Lower half of a slide-in battery pack for a toy quadcopter. x from the centre line, y rearward, z from the ground; mm.

- Cell 30 x 50 x 8.5, from y = 2 to 52, underside at z = 22.3.
- Charging board ahead of it, underside at z = 28. Its plug, 10 wide, faces forward and its USB socket, 7.5 wide, faces +x at y = -5.6; both lie from z = 28.8 to 31.4.
- A lid closes the case at z = 31.4. A rib hangs from it behind the cell, 7 wide, from y = 56 to 57, with its tip at z = 22.4; it stops the latch.
- Bay: floor z = 19.7, sides x = ±16.7, front stop y = -11.1. It is loaded from the tail, unseen, and the pack ends flush with the rounded tail, about y = 67.
- The bay's floor is 1.2 thick. It has two windows at x = ±7, 3 wide, ending at y = 56.4, and a thumb slot 7.8 wide from y = 49 to the tail.
- The pack must lock in and be freed by a thumb from below.
- 100,000 a year.

The windows and thumb slot call for a latch in the case's own floor, so I cut a tongue there: 15.8 mm long, 20 wide and 1.5 thick. Two barbs under it drop 0.7 mm into the windows. Lifting them clear strains the root by 3 x 1.5 x 0.7 / (2 x 14²) = 0.8 %; a thumb that presses on to the lid's rib, 1.1 mm at y = 57, makes it 3 x 1.5 x 1.1 / (2 x 15²) = 1.1 %. ABS does that many times, so there is no spring to buy.

Three ribs under the tongue give the thumb its grip. The last is deepest and still stands proud of the belly when pressed.

Two rails carry the cell 1.4 mm above the inner floor. The tongue is 0.4 mm thicker than that floor, which leaves it 1.0 mm to rise under the cell. The lid's rib stops it after 1.1 mm at y = 57; at the cell's end, y = 52, that is at most 1.1 x 10 / 15 = 0.7 mm, so a hard thumb doesn't press the tongue into the cell. Ribs stop the cell at both ends, and others support the board and back it against the plug's push.

The case is 33 mm wide with 1.1 mm walls. The corners of its nose are chamfered 1.2 mm to find the bay. It is injection moulded, parted at the rim.

The model, in build123d:

```python
"""Battery case."""

import functools
import math
from build123d import *

WALL, THIN_WALL, RIB = 1.2, 1.1, 1.0  # the hull's skin and the cell's rails; this case; ribs
RIB_DRAFT = 0.6
SPLIT = 35  # the hull's upper and lower halves meet here
SHOULDER_Y, SHOULDER_R, NOSE_R = -35, 50, 1.6
WAIST = (SPLIT, 23.5, -64.5, 16.7, 67.5, 21)
TUB = [WAIST, (29, 23, -64.3, 15.6, 66.6, 20.6), (23, 21.7, -64.1, 13.6, 64.4, 19), (18, 19, -63.9, 11, 60.5, 16)]
BELLY = 18.5
CHIN = [(-70, 24.6), (-59, 20.1), (-44, BELLY)]  # (y, z): the belly rises to the nose
FLOOR = BELLY + WALL
TONGUE_SLOT = 0.8
CASE_HALF, CASE_FRONT, CASE_BOTTOM, CASE_RIM, CASE_CHAMFER = 16.5, -11, FLOOR + 0.1, 31.4, 1.2
CELL_LENGTH = 50
CELL_FRONT = 2
CELL_BOTTOM = 22.3
RAIL_X = 11.8
LATCH_ROOT = 42
LATCH_TIP = 57.8
LATCH_HALF = 10
LATCH_THICKNESS = 1.5
BARB_X, BARB_Y, BARB_HEIGHT, BARB_WIDTH = 7, 56, 0.8, 2
THUMB_HALF, THUMB_RIBS = 3.5, [(52.4, 0.9), (54.5, 0.9), (56.6, 2.1)]  # (y, height below the belly)
PLUG_HALF = 5
PLUG_HEIGHT = 2.6
USB_Y = -5.6
USB_WIDTH = 7.5


def slope(degrees):
    return math.tan(math.radians(degrees))


def rib_plan(xs, ys, z, more=0.0):
    with BuildSketch(Plane.XY.offset(z)) as plan:
        with Locations((sum(xs) / 2, sum(ys) / 2)):
            Rectangle(abs(xs[1] - xs[0]) + 2 * more, abs(ys[1] - ys[0]) + 2 * more)
    return plan.sketch


def rib(xs, ys, tip, root, draft=RIB_DRAFT, mode=Mode.ADD):
    """A rib or pocket that spans xs and ys at the height tip, and is wider by its draft at the height root."""
    return loft([rib_plan(xs, ys, tip), rib_plan(xs, ys, root, abs(root - tip) * slope(draft))], ruled=True, mode=mode)


def block(xs, ys, zs, mode=Mode.ADD):
    with Locations((sum(xs) / 2, sum(ys) / 2, sum(zs) / 2)):
        return Box(abs(xs[1] - xs[0]), abs(ys[1] - ys[0]), abs(zs[1] - zs[0]), mode=mode)


def both_sides(shape):
    return [shape, shape.mirror(Plane.YZ)]


def walled(rows, wall, signs):
    """Rows whose sizes are moved inward by wall, square to the surface. signs: +1 where a size shrinks, -1 where it grows, 0 where it stays."""
    out = []
    for k, row in enumerate(rows):
        before, after = rows[max(k - 1, 0)], rows[min(k + 1, len(rows) - 1)]
        lean = [math.hypot(1, (b - a) / (after[0] - before[0])) for a, b in zip(before, after)]
        out.append([row[0], *(v - sign * wall * f for v, sign, f in zip(row[1:], signs, lean[1:]))])
    return out


def hull_plan(z, half, nose, nose_half, tail, tail_r):
    with BuildSketch(Plane.XY.offset(z)) as plan:
        with BuildLine():
            corners = [(-nose_half, nose), (nose_half, nose), (half, SHOULDER_Y), (half, tail), (-half, tail), (-half, SHOULDER_Y)]
            FilletPolyline(*corners, radius=[NOSE_R, NOSE_R, SHOULDER_R, tail_r, tail_r, SHOULDER_R], close=True)
        make_face()
    return plan.sketch


def hull_plans(rows, wall, past):
    """The hull's outlines, wall inside the skin; a room reaches past the split."""
    rows = walled(rows, wall, (1, -1, 1, 1, 1))
    rows[0][0] += past if wall else 0
    return [hull_plan(*row) for row in rows]


@functools.cache
def tub(wall=0.0):
    """The body below the split."""
    chin = [(y, z + wall) for y, z in CHIN]
    with BuildPart() as body:
        loft(hull_plans(TUB, wall, 0.5))
        with BuildSketch(Plane.YZ):
            with BuildLine():
                Spline(*chin, tangents=[(1, -0.5), (1, 0)])
                Polyline(chin[-1], (80, BELLY + wall), (80, 40), (chin[0][0], 40), chin[0])
            make_face()
        extrude(amount=40, both=True, mode=Mode.INTERSECT)
    return body.part


def case_plan(z, inset, set_back=0.0):
    """The battery's outline, with the corners of its nose chamfered."""
    half, front, corner = CASE_HALF - inset, CASE_FRONT + inset + set_back, CASE_CHAMFER - 2 * inset * slope(22.5) / math.sqrt(2)
    with BuildSketch(Plane.XY.offset(z)) as plan:
        Polygon((corner - half, front), (half - corner, front), (half, front + corner), (half, 75), (-half, 75), (-half, front + corner), align=None)
    return plan.sketch


@functools.cache
def case_body(wall=0.0):
    """The battery's case; its nose is chamfered to find the bay, and its end is flush with the tail."""
    lean, chin = (CASE_RIM - CASE_BOTTOM) * slope(RIB_DRAFT), CASE_CHAMFER - wall / 2
    with BuildPart() as body:
        loft([case_plan(CASE_BOTTOM + wall, wall + lean + 0.01, chin), case_plan(CASE_BOTTOM + wall + chin, wall + lean - 0.01), case_plan(CASE_RIM + wall / 2, wall)], ruled=True)
        add(tub(wall), mode=Mode.INTERSECT)
    return body.part


def case_notches():
    """Openings for the plug and the charging socket."""
    with BuildPart() as notches:
        block((-PLUG_HALF - 0.1, PLUG_HALF + 0.1), (CASE_FRONT - 2, CASE_FRONT + 2), (CASE_RIM - PLUG_HEIGHT, CASE_RIM + 1))
        block((CASE_HALF - 2, CASE_HALF + 2), (USB_Y - USB_WIDTH / 2 - 0.1, USB_Y + USB_WIDTH / 2 + 0.1), (CASE_RIM - PLUG_HEIGHT, CASE_RIM + 1))
    return notches.part


@functools.cache
def make_battery_case():
    floor, ledge = CASE_BOTTOM + THIN_WALL, CASE_RIM - PLUG_HEIGHT - 0.8
    with BuildPart() as half:
        rib((RAIL_X, RAIL_X + WALL), (CELL_FRONT - 0.5, CELL_FRONT + CELL_LENGTH + 0.5), CELL_BOTTOM, CASE_BOTTOM)  # rail under the cell
        rib((-1, RAIL_X + RIB / 2), (LATCH_ROOT - 2, LATCH_ROOT - 0.1), CELL_BOTTOM - 0.3, CASE_BOTTOM)  # stiffens the latch's root
        for y in (CELL_FRONT - RIB - 0.2, CELL_FRONT + CELL_LENGTH + 0.2):
            rib((RAIL_X - 0.3, CASE_HALF), (y, y + RIB), CASE_RIM - 3, CASE_BOTTOM)  # stops for the cell
        rib((12, CASE_HALF), (USB_Y - RIB / 2, USB_Y + RIB / 2), ledge, CASE_BOTTOM)  # ledge for the board
        rib((12, 12 + THIN_WALL), (CELL_FRONT - 3.1, CELL_FRONT - 0.6), CASE_RIM - 2, CASE_BOTTOM)  # backs the board against the plug's push
    with BuildPart() as case:
        add(case_body())
        add(case_body(THIN_WALL) - both_sides(half.part), mode=Mode.SUBTRACT)
        add(case_notches(), mode=Mode.SUBTRACT)
        # the latch: a thickened tongue in the floor with two barbs and a ribbed thumb pad, whose last rib stays proud of the belly when it is pressed
        rib((-LATCH_HALF - 0.2, LATCH_HALF + 0.2), (LATCH_ROOT - 1, LATCH_TIP + 0.2), CASE_BOTTOM + LATCH_THICKNESS, floor - 0.1)
        with BuildSketch(Plane.XY.offset(CASE_BOTTOM).shift_origin((0, LATCH_ROOT, CASE_BOTTOM))):
            Rectangle(2 * (LATCH_HALF + TONGUE_SLOT), LATCH_TIP - LATCH_ROOT + TONGUE_SLOT, align=(Align.CENTER, Align.MIN))
            Rectangle(2 * LATCH_HALF, LATCH_TIP - LATCH_ROOT, align=(Align.CENTER, Align.MIN), mode=Mode.SUBTRACT)
        extrude(amount=LATCH_THICKNESS, mode=Mode.SUBTRACT)
        with BuildSketch(Plane.YZ.offset(BARB_X), Plane.YZ.offset(-BARB_X)):
            Polygon((BARB_Y - 2.6, CASE_BOTTOM), (BARB_Y - 0.5, CASE_BOTTOM - BARB_HEIGHT), (BARB_Y, CASE_BOTTOM - BARB_HEIGHT), (BARB_Y, CASE_BOTTOM), align=None)
        extrude(amount=BARB_WIDTH / 2, both=True)
        for y, height in THUMB_RIBS:
            rib((-THUMB_HALF, THUMB_HALF), (y, y + RIB), BELLY - height, CASE_BOTTOM)
    return case.part


result = make_battery_case()
```
